In a CEE 7/3 outlet, sprung earth contacts must touch the plug before it is 10.4 mm in, 150,000 sets a year. Depths are from the outlet's face and distances from its centre: the plug's earth faces are 16 mm out on both sides, in a groove that is narrow on CEE 7/4 plugs; the outlet has slots from 14.5 to 21.3 mm out, 6.9 mm wide at the back of the well's floor, 19 mm deep, and ending 2.5 mm deep, with props just outside them behind the floor. The contacts join behind a plastic housing whose back is 47.7 mm deep and whose sides, 12.5 mm from the middle, run at 45° to the line of the contacts; there they meet a common earth bar.

Both contacts and their bridge are one strip of phosphor bronze, 0.6 mm thick, formed on a multi-slide with its bends across the grain. The bronze keeps its spring through many insertions.

The legs straddle the housing at 45°, which limits their width: at 5.4 mm the inner corner passes (20.6 - 2.7) / √2 = 12.66 mm from the middle, just clear of 12.5 mm. The heel bends need more room: their inside radius of 1.2 mm starts 19.4 mm out, where the corner is only (19.4 - 2.7) / √2 = 11.81 mm from the middle, and a square back edge on the housing, which draft brings in to 12.3 mm, would dig about 0.2 mm into them. I have therefore asked the housing's designer for a 0.7 mm chamfer on that edge, along both sides. The flat back then ends 12.3 - 0.7 = 11.6 mm from the middle, before the bends start, and the strip keeps its full width and its radius. The noses are notched to 3.2 mm for the narrow groove.

At rest the noses are 29 mm apart and 8.6 mm deep, so a plug 32 mm across spreads each by 1.5 mm, early enough to earth it first. I estimate 6 N a side, still to be measured. The tips flare at 27° to lead the plug in, and the knees lean on the props, so the legs cannot spread.

CAD program (CadQuery, mm):

```python
"""Earth clip."""

from math import tan
import cadquery as cq

BACK_Z = 47.7
CLIP_T, CLIP_R, CLIP_W, CLIP_TIP, CLIP_SHOULDER = 0.6, 1.2, 5.4, 3.2, 10.3  # narrow so far behind the nose, for the earth groove of a CEE 7/4 plug
CLIP = [(20.9, BACK_Z + CLIP_T / 2), (20.9, 20.8), (14.6, 8.6), (17.3, 3.2)]  # heel, knee, nose and tip: 6 N on a plug's 32 mm, after a lead-in of 27 degrees


def strip(half, thickness, radius):
    """The section of a strip that is bent alike on both sides of x = 0, from half of its middle line."""
    line = [cq.Vector(-x, y) for x, y in half[::-1]] + [cq.Vector(x, y) for x, y in half]
    ways = [(b - a).normalized() for a, b in zip(line, line[1:])]
    # what each bend takes off the straight runs beside it
    trims = [0, *[(radius + thickness / 2) * tan(u.getAngle(v) / 2) for u, v in zip(ways, ways[1:])], 0]

    left, right = [], []
    for i, way in enumerate(ways):
        start = line[i] + way * trims[i]
        end = line[i + 1] - way * trims[i + 1]
        normal = cq.Vector(-way.y, way.x) * (thickness / 2)
        left.append((start + normal, end + normal))
        right.insert(0, (end - normal, start - normal))

    first = right[-1][1]
    section = cq.Workplane("XZ").moveTo(first.x, first.y)
    for side in (left, right):
        for i, (start, end) in enumerate(side):
            if i == 0:
                section = section.lineTo(start.x, start.y)  # the flat end of the strip
            else:
                section = section.tangentArcPoint((start.x, start.y), relative=False)
            section = section.lineTo(end.x, end.y)
    return section.close()


knee, nose = CLIP[1:3]
clip = strip(CLIP, CLIP_T, CLIP_R).extrude(CLIP_W / 2, both=True)

# the noses are narrower than the legs
nose_plane = cq.Plane(
    origin=(nose[0], 0, nose[1]),
    xDir=(knee[0] - nose[0], 0, knee[1] - nose[1]),
    normal=(0, -1, 0),
)
shoulders = (
    cq.Workplane(nose_plane)
    .workplane(offset=CLIP_TIP / 2)
    .rect(2 * CLIP_SHOULDER, 16)
    .extrude(CLIP_W)
    .mirror("XZ", union=True)
    .mirror("YZ", union=True)
)

result = clip.cut(shoulders)
```
